- Closes the end of a hollow beam and holds the rubber buffer that stops a carriage on the beam's front.
- Datum: the beam's front face and its underside. The beam is 62 mm deep and 48 mm high.
- The beam's end has two M4 threads: 5 mm behind the front face and 10 mm up; 57 mm behind it and 24 mm up.
- Buffer: 12 mm across, with an M4 stud 8 mm long. Its axis lies 12 mm in front of the front face and 8 mm up, and it points inward along the beam.
- The carriage overhangs the beam's end; its rear face passes 24 mm in front of the front face.
- The drive can push against the buffer with 645 N.
- The same piece should serve both ends. 400 a year.

One flat plate does both jobs. It covers the 62 x 48 mm end and has an ear at the front for the buffer. The ear reaches 20 mm forward, which leaves 4 mm to the passing carriage.

The buffer pushes the ear outward, away from the beam. At the ear's root, 22 mm high, the stress is 645 x 12 / (22 x 5² / 6) = 84 MPa with a 5 mm plate. The near screw takes about 840 N. Stainless 304 bears this and needs no coating after cutting.

The plate is cut by laser, and the buffer's M4 hole is tapped right through: 5 mm of thread, with the stud's end standing out a little. Because the holes go straight through and the plate is flat, turning nothing but the side from which the buffer is screwed in makes it fit either end.

The ear's upper edge slopes into the plate, so that it is highest where it bends most. The outer corners are rounded.

The part in build123d (millimetres):

```python
"""Beam end. X runs to the back, with the beam's front face at 345; Y runs up, with its underside at 8; Z runs along the beam."""

from build123d import *

CUT = Mode.SUBTRACT
CLEAR = {3: 3.4, 4: 4.5, 5: 5.5, 6: 6.6, 8: 9, 10: 11}
X_BUFFER_AT = (333, 16)
BEAM_Y = (345, 407)
BEAM_H = (8, 56)
BEAM_END_THICK = 5
X_AXIS_H = 32
X_BELT_Y = sum(BEAM_Y) / 2


def bore(d, depth, places):
    with Locations(*places):
        Cylinder(d / 2, depth, align=(Align.CENTER, Align.CENTER, Align.MAX), mode=CUT)


def outline(*corners, plane=Plane.XY):
    """A sketch through corners (x, y) or (x, y, radius)."""
    with BuildSketch() as sketch:
        Polygon(*[corner[:2] for corner in corners], align=None)
        for x, y, radius in (corner for corner in corners if len(corner) == 3):
            fillet(sketch.vertices().sort_by_distance((x, y, 0))[0], radius)
    return plane * sketch.sketch


BEAM_END_HOLES = [(X_BELT_Y + 26, X_AXIS_H), (X_BELT_Y - 26, X_AXIS_H - 14)]

(front, back), (low, high), (y, h) = BEAM_Y, BEAM_H, X_BUFFER_AT
with BuildPart() as plate:  # its ear carries the buffer
    extrude(outline((y - 8, low, 3), (back, low, 2), (back, high, 2), (front, high, 2), (front, h + 14, 3), (y - 8, h + 7, 3)), BEAM_END_THICK)
    bore(CLEAR[4], BEAM_END_THICK, [Pos(*hole, BEAM_END_THICK) for hole in BEAM_END_HOLES])
    bore(4, BEAM_END_THICK, [Pos(y, h, BEAM_END_THICK)])

result = plate.part
```
